This part carries ultrapure water, strong acids and ammonia from a flared PFA tube into a 1/4 NPT female port. We need 20,000 a year. Neither metal nor rubber may touch the liquid.

Measure along the axis from the cap nut's tube end, in its clamped position. The nut's 45° pressing shoulder starts at 9.5 mm, 13.2 mm across, and widens towards the port. It must squeeze the flare's wall to 1.3 mm. The flare is 14.2 mm inside, its tube bore is 9.5 mm, and it ends by 23 mm. The nut's 3/4-20 UNEF thread runs from 16 to 40.6 mm. Its mouth there is 20.7 mm across inside a 26 mm rim. The nut needs at least 1 mm of further travel, then a stop before it touches bare plastic at the seal.

Loads are 7 bar, 700 N of clamp, 1.6 N·m held by a spanner, and 15 N sideways at the datum. Water at 4 l/min must stay under 2 m/s. Liquid reaches 130 °C; the 7 bar holds at room temperature and falls to 2.5 bar at that heat. Total length is 72 mm at most.

The liquids and the heat point to PFA, and injection moulding gives a smooth bore without tool marks. The nose tip sits at 10.0 mm, which puts its 45° bevel 1.3 mm from the nut's shoulder. A 0.5 mm land keeps the tip from being a feather edge.

The thread starts at 25 mm, clear of the flare, and runs 13 mm. Behind it a 15.5 mm neck carries the 1.6 N·m at 2.5 MPa of shear. The 22 mm hexagon starts at 42.0 mm, so the nut has 1.4 mm of travel before its rim lands.

The bore narrows from 9.5 to 7.4 mm, because the pipe thread's root is only 11.0 mm across at the tip. That leaves 1.8 mm of wall, and water runs at 1.55 m/s. The bore tapers one way, so one pin forms it without a joint line. The mould parts across the hexagon's corners, and the gate's stub hides in a 0.6 mm well in one flat.

The part in build123d (millimetres):

```python
"""Body."""

from math import cos, radians, tan
from build123d import *

LENGTH = 64
DRAFT = 0.6  # degrees, on the bore, the nose and the nut's tube hole
SLOPE = tan(radians(DRAFT))
ROOT_R = 0.5  # in the body's inside corners
TUBE_D, TUBE_BORE = 12.7, 9.5
PINCH = 1.3  # its wall, 1.5 in the bend of the flare, as bedded in between nose and nut
THREAD_D = 19.05
LEAD_IN = 0.8
HOLE_D = TUBE_D + 0.3  # slides on the tube at the limits of both
COLLAR_D = 30.2
COLLAR_END = 40
RIM_PROUD = 0.6
NUT_LENGTH = COLLAR_END + RIM_PROUD
SEAT_Z = 9.5  # where the 45 degree pressing shoulder leaves the tube hole
SEAT_R = HOLE_D / 2 + SEAT_Z * SLOPE
NOSE_D, NOSE_R, NOSE_LAND = 14.2, 1.5, 0.5  # 1/2 in flare nose, bevelled at 45 degrees
TIP_R = TUBE_BORE / 2 + NOSE_LAND
TIP_Z = SEAT_Z + TIP_R - SEAT_R + PINCH / cos(radians(45))
BODY_THREAD_Z, BODY_THREAD_LENGTH = 25, 13
BODY_THREAD_END = BODY_THREAD_Z + BODY_THREAD_LENGTH
NECK_D = 15.5  # thread relief, which carries the nut's torque to the hexagon
TAKE_UP = 1.4  # for the flex and creep of nose, nut and tube; then the rim meets the hexagon, with the shoulder clear of the nose
BODY_AF, HEX_FRONT, HEX_BACK = 22, NUT_LENGTH + TAKE_UP, 47.2
WELL_WIDTH, WELL_DEPTH = 5, 0.6  # keeps the gate's stub under the spanner flat
STUB_D, STUB_HEIGHT, STUB_Z = 4, 0.55, (HEX_FRONT + HEX_BACK) / 2  # the most that trimming leaves of the sprue
CHEEK_ANGLE = 3  # draft on both sides of the hexagon
THROAT_D, THROAT_Z, THROAT_LEAD = 7.4, 50, 3  # the bore narrows under the pipe thread, and is least at its tip
PIPE_TIP_D, PIPE_CHAMFER = 13.26, 0.6
PIPE_TAPER = 1 / 16


def pipe_d(z):
    """The diameter over the pipe thread's crests."""
    return PIPE_TIP_D + (LENGTH - z) * PIPE_TAPER


nose_r, thread_r, neck_r, pipe_r = NOSE_D / 2, THREAD_D / 2, NECK_D / 2, pipe_d(HEX_BACK) / 2
bevel_z, step_z = TIP_Z + nose_r - TIP_R, THROAT_Z - THROAT_LEAD
flat_r, outer_r, stop_r = BODY_AF / 2, COLLAR_D / 2, thread_r + LEAD_IN
cheek = tan(radians(CHEEK_ANGLE))
nose = [(TIP_R, TIP_Z), (nose_r, bevel_z), (nose_r + (BODY_THREAD_Z - bevel_z) * SLOPE, BODY_THREAD_Z)]
thread = [(thread_r - LEAD_IN, BODY_THREAD_Z), (thread_r, BODY_THREAD_Z + LEAD_IN),
          (thread_r, BODY_THREAD_END), (neck_r, BODY_THREAD_END + thread_r - neck_r)]
flange = [(neck_r, HEX_FRONT - (stop_r - neck_r) * cheek), (outer_r, HEX_FRONT + (outer_r - stop_r) * cheek),
          (outer_r, HEX_BACK - (outer_r - flat_r) * cheek), (pipe_r, HEX_BACK + (flat_r - pipe_r) * cheek)]
pipe = [(pipe_d(LENGTH - PIPE_CHAMFER) / 2, LENGTH - PIPE_CHAMFER), (PIPE_TIP_D / 2 - PIPE_CHAMFER, LENGTH)]
passage = [(THROAT_D / 2, LENGTH), (THROAT_D / 2 + (LENGTH - THROAT_Z) * SLOPE, THROAT_Z),
           (TUBE_BORE / 2 - (step_z - TIP_Z) * SLOPE, step_z), (TUBE_BORE / 2, TIP_Z)]
with BuildPart() as body:
    # Round form; the sealing bevel blends into the nose, and the roots are rounded
    with BuildSketch(Plane.XZ) as outline:
        Polygon(*nose, *thread, *flange, *pipe, *passage, align=None)
        fillet(outline.vertices().sort_by_distance((nose_r, bevel_z))[0], NOSE_R)
        for root in (nose[-1], thread[-1], flange[0], flange[-1]):
            fillet(outline.vertices().sort_by_distance(root)[0], ROOT_R)
    revolve()

    # Wrench flats
    with BuildSketch():
        RegularPolygon(flat_r, 6, major_radius=False)
    extrude(amount=LENGTH, mode=Mode.INTERSECT)

    # Well across the lower flat, and the gate's stub in it
    with BuildSketch():
        with Locations((0, -flat_r)):
            Trapezoid(WELL_WIDTH + 4 * WELL_DEPTH, 2 * WELL_DEPTH, 45)
    extrude(amount=LENGTH, mode=Mode.SUBTRACT)
    with BuildSketch(Plane.XZ.offset(flat_r - WELL_DEPTH)):
        with Locations((0, STUB_Z)):
            Circle(STUB_D / 2)
    extrude(amount=STUB_HEIGHT)

result = body.part
```
